Bolted to a robot's forearm, this part takes 7,750 N m, half of it from three crank bearings, and bears a 7,000 N m tilting moment, doubled in emergency stops. From the forearm's face at 0: a 140 mm spigot under 5 high; three clusters of M12 screws, seven at 101 mm radius in 12 degree steps and four at 82 in 15 degree steps; a seal lip on 230 mm at 6 to 21; 36 balls of 16 mm on a 232 mm circle at 33, pressing at 45 degrees; bearing cups of 52 mm at 71 mm radius, midway between clusters, backs at 24.75, held by bore circlips; and two discs at 45.5 to 84.5, orbiting by 2 mm, with openings over the clusters from 42 to 100.5 mm radius and 81.4 wide. Through these it meets a plate at 85.5 that passes half the torque and must return true after removal; oil stays inside, and 3,000 are needed yearly.

Bearing race, seal track and torque path meet here, so one forging in C45 carries all three. The ball raceway is ground straight into it, which leaves 10.9 mm of steel over the crank bores; a separate ring would use most of that. Raceway and seal track are induction hardened, the raceway 3.2 mm deep before grinding because the core beneath is soft.

Three pear-shaped pillars rise to 85.5 mm. They keep 3 mm from the disc openings: 2 for the orbit and 1 spare. Each top has two M16 threads, 32 deep, and one taper pin hole. Six screws at about 87 kN hold 6 × 87 × 0.12 × 0.0845 = 5.3 kN m by friction, against 3.9 needed. The pins bring the plate back to its place.

The centre bore is 52 mm like the three crank bores, so one size of cap keeps the oil in. A long chamfer at the output edge leads the seal's lip on.

The model, in CadQuery:

```python
"""Output carrier."""

import math
import cadquery as cq

EDGE = 0.5  # lead-in of bores, seats and spigots
MID_Z = 65  # the plane between the two discs
PIN_ROOM = 42
DISC_W = 19.5
BALL_D = 16
BALL_CIRCLE = 232
CONTACT_ANGLE, RACE_R = 45, 8.3
BALL_RISE = 11  # from the outer ring's back to the ball centres
ROW_Z = PIN_ROOM / 2 + BALL_RISE  # each row from the middle plane
RACE_SHIFT_R = (RACE_R - BALL_D / 2) * math.cos(math.radians(CONTACT_ANGLE))
RACE_SHIFT_Z = (RACE_R - BALL_D / 2) * math.sin(math.radians(CONTACT_ANGLE))
CRANK_R, CRANK_ANGLES = 71, (0, 120, 240)
PILLAR_ANGLES = [angle + 60 for angle in CRANK_ANGLES]
DISC_GAP = 1  # from the discs to each half of the carrier
FLOOR_Z, PILLAR_TOP = MID_Z - DISC_W - DISC_GAP, MID_Z + DISC_W + DISC_GAP
PILLAR_NOSE, PILLAR_BACK, PILLAR_SPREAD, PILLAR_CORNER = 58, 84.5, 17, 13  # centres and radius of its corners
PILLAR_FILLET = 1
PLATE_T = 30
PLATE_TOP = PILLAR_TOP + PLATE_T
SCREW_M = 16
SCREW_R, SCREW_APART = 84.5, 36
SCREW_TAP_DEEP, SCREW_DRILL, SCREW_DRILL_DEEP = 32, 14, 39
SCREW_SPREAD = math.degrees(math.asin(SCREW_APART / 2 / SCREW_R))
SCREW_ANGLES = [angle + side * SCREW_SPREAD for angle in PILLAR_ANGLES for side in (-1, 1)]
DOWEL_D, DOWEL_L, DOWEL_R, DOWEL_SUNK = 14, 45, 67.5, 7  # taper pins DIN 7978, named by their small end
DOWEL_TAPER, DOWEL_OVER = 1 / 50, 0.012  # driven 0.6 past where they touch, and free again after as much
DOWEL_HOLE_DEEP, DOWEL_DRILL, DOWEL_DRILL_DEEP = 26, 13.75, 28
DOWEL_MOUTH = 16.2
OUTPUT_D = 230
SEAL_LEAD, SEAL_LEAD_WIDE = 7.5, 3.5  # the shaft chamfer of DIN 3760
PILOT_D, PILOT_DEEP = 140, 5  # H7 recess for the arm
ARM_M, ARM_DEEP, ARM_DRILL, ARM_DRILL_DEEP = 12, 18, 10.2, 24  # M12 holes for the arm
ARM_ROWS = {101: range(-36, 37, 12), 82: (-22.5, -7.5, 7.5, 22.5)}  # radius: angles in each cluster
ARM_HOLES = [(r, angle + step) for r, steps in ARM_ROWS.items() for angle in PILLAR_ANGLES for step in steps]
TAPER_OD = 52
TAPER_T = 19.25
BORE_CLIP_T, BORE_CLIP_GROOVE, BORE_CLIP_SLOT = 2, 55, 2.15
WASHER_T = 1.5
CUP_Z = DISC_W + WASHER_T + TAPER_T  # each cup's back from the middle plane
LOWER_CLIP_Z = MID_Z - CUP_Z - BORE_CLIP_T
OUTPUT_BORE = TAPER_OD  # the carrier's centre bore: one size of cap closes all four


def polar(r, angle):
    return r * math.cos(math.radians(angle)), r * math.sin(math.radians(angle))


def turned(points):
    """The solid that a closed profile of (r, z) points makes about the Z axis."""
    return cq.Workplane("XZ").polyline(points).close().revolve(360, (0, 0, 0), (0, 1, 0))


def drill_tip(d, depth):
    """The lowest point of a blind hole down from z = 0, with the drill's point."""
    return 0, -depth - d / 2 / math.tan(math.radians(59))


def stepped(d, depth, drill, drill_depth):
    """A blind hole that is tapped or reamed to d over part of its depth."""
    return turned([(0, 0), (d / 2, 0), (d / 2, -depth), (drill / 2, -depth), (drill / 2, -drill_depth), drill_tip(drill, drill_depth)])


def at_points(tool, points, z=0):
    """Copies of a tool at each of the points, at height z."""
    return cq.Workplane("XY", origin=(0, 0, z)).pushPoints(points).eachpoint(lambda loc: tool.val().moved(loc), True)


def dowel_hole(z):
    """The diameter at height z of the taper that runs through the hold plate into a pillar."""
    return DOWEL_D - DOWEL_OVER + DOWEL_TAPER * (z - PLATE_TOP + DOWEL_SUNK + DOWEL_L)


def inner_race(ball_z, side, shoulder_d):
    """An inner raceway as (r, z): its shoulder, which lies above the balls if side is 1, and its bottom."""
    r, z = BALL_CIRCLE / 2 + RACE_SHIFT_R, ball_z - side * RACE_SHIFT_Z
    return (shoulder_d / 2, z + side * math.sqrt(RACE_R**2 - (r - shoulder_d / 2) ** 2)), (r - RACE_R, z)


shoulder, bottom = inner_race(MID_Z - ROW_Z, -1, OUTPUT_D)
contact_r, contact_z = polar(RACE_R, CONTACT_ANGLE)
contact = (bottom[0] + RACE_R - contact_r, bottom[1] - contact_z)
rim, bore, pilot = OUTPUT_D / 2, OUTPUT_BORE / 2, PILOT_D / 2
carrier = (
    cq.Workplane("XZ")
    .polyline([
        bottom, (bottom[0], FLOOR_Z - EDGE), (bottom[0] - EDGE, FLOOR_Z), (bore, FLOOR_Z), (bore, PILOT_DEEP + EDGE),
        (bore + EDGE, PILOT_DEEP), (pilot, PILOT_DEEP), (pilot, EDGE), (pilot + EDGE, 0), (rim - SEAL_LEAD_WIDE, 0), (rim, SEAL_LEAD), shoulder,
    ])
    .threePointArc(contact, bottom)
    .close()
    .revolve(360, (0, 0, 0), (0, 1, 0))
)

# A pillar's pear-shaped section, on the +X axis
pillar = (
    cq.Workplane("XY", origin=(0, 0, FLOOR_Z))
    .moveTo(*polar(PILLAR_BACK, PILLAR_SPREAD))
    .lineTo(PILLAR_NOSE, 0)
    .lineTo(*polar(PILLAR_BACK, -PILLAR_SPREAD))
    .threePointArc((PILLAR_BACK, 0), polar(PILLAR_BACK, PILLAR_SPREAD))
    .close()
    .offset2D(PILLAR_CORNER)
    .extrude(PILLAR_TOP - FLOOR_Z)
)
for angle in PILLAR_ANGLES:
    carrier = carrier.union(pillar.rotate((0, 0, 0), (0, 0, 1), angle))

# The feet of the pillars: the floor's other edges are circles about the axis
carrier = (
    carrier.edges()
    .filter(lambda e: abs(e.Center().z - FLOOR_Z) < 1e-3 and math.hypot(e.Center().x, e.Center().y) > bore)
    .fillet(PILLAR_FILLET)
)

# Crank bearing bores, with their clip grooves and lead-ins
seat, groove = TAPER_OD / 2, BORE_CLIP_GROOVE / 2
crank_bore = turned([
    (0, 0), (seat + EDGE, 0), (seat, EDGE),
    (seat, LOWER_CLIP_Z), (groove, LOWER_CLIP_Z), (groove, LOWER_CLIP_Z + BORE_CLIP_SLOT), (seat, LOWER_CLIP_Z + BORE_CLIP_SLOT),
    (seat, FLOOR_Z - EDGE), (seat + EDGE, FLOOR_Z), (0, FLOOR_Z),
])
carrier = carrier.cut(at_points(crank_bore, [polar(CRANK_R, angle) for angle in CRANK_ANGLES]))

screw_hole = stepped(SCREW_M, SCREW_TAP_DEEP, SCREW_DRILL, SCREW_DRILL_DEEP)
carrier = carrier.cut(at_points(screw_hole, [polar(SCREW_R, angle) for angle in SCREW_ANGLES], PILLAR_TOP))

# Taper pin holes, with a 45 degree countersink that runs into the taper
mouth, taper_top = DOWEL_MOUTH / 2 - EDGE, dowel_hole(PILLAR_TOP) / 2
sink = (mouth - taper_top) / (1 - DOWEL_TAPER / 2)
pin_hole = turned([
    (0, 0), (mouth, 0), (mouth - sink, -sink),
    (dowel_hole(PILLAR_TOP - DOWEL_HOLE_DEEP) / 2, -DOWEL_HOLE_DEEP), (DOWEL_DRILL / 2, -DOWEL_HOLE_DEEP),
    (DOWEL_DRILL / 2, -DOWEL_DRILL_DEEP), drill_tip(DOWEL_DRILL, DOWEL_DRILL_DEEP),
])
carrier = carrier.cut(at_points(pin_hole, [polar(DOWEL_R, angle) for angle in PILLAR_ANGLES], PILLAR_TOP))

arm_hole = stepped(ARM_M, ARM_DEEP, ARM_DRILL, ARM_DRILL_DEEP).rotate((0, 0, 0), (1, 0, 0), 180)
carrier = carrier.cut(at_points(arm_hole, [polar(r, angle) for r, angle in ARM_HOLES]))

result = carrier
```
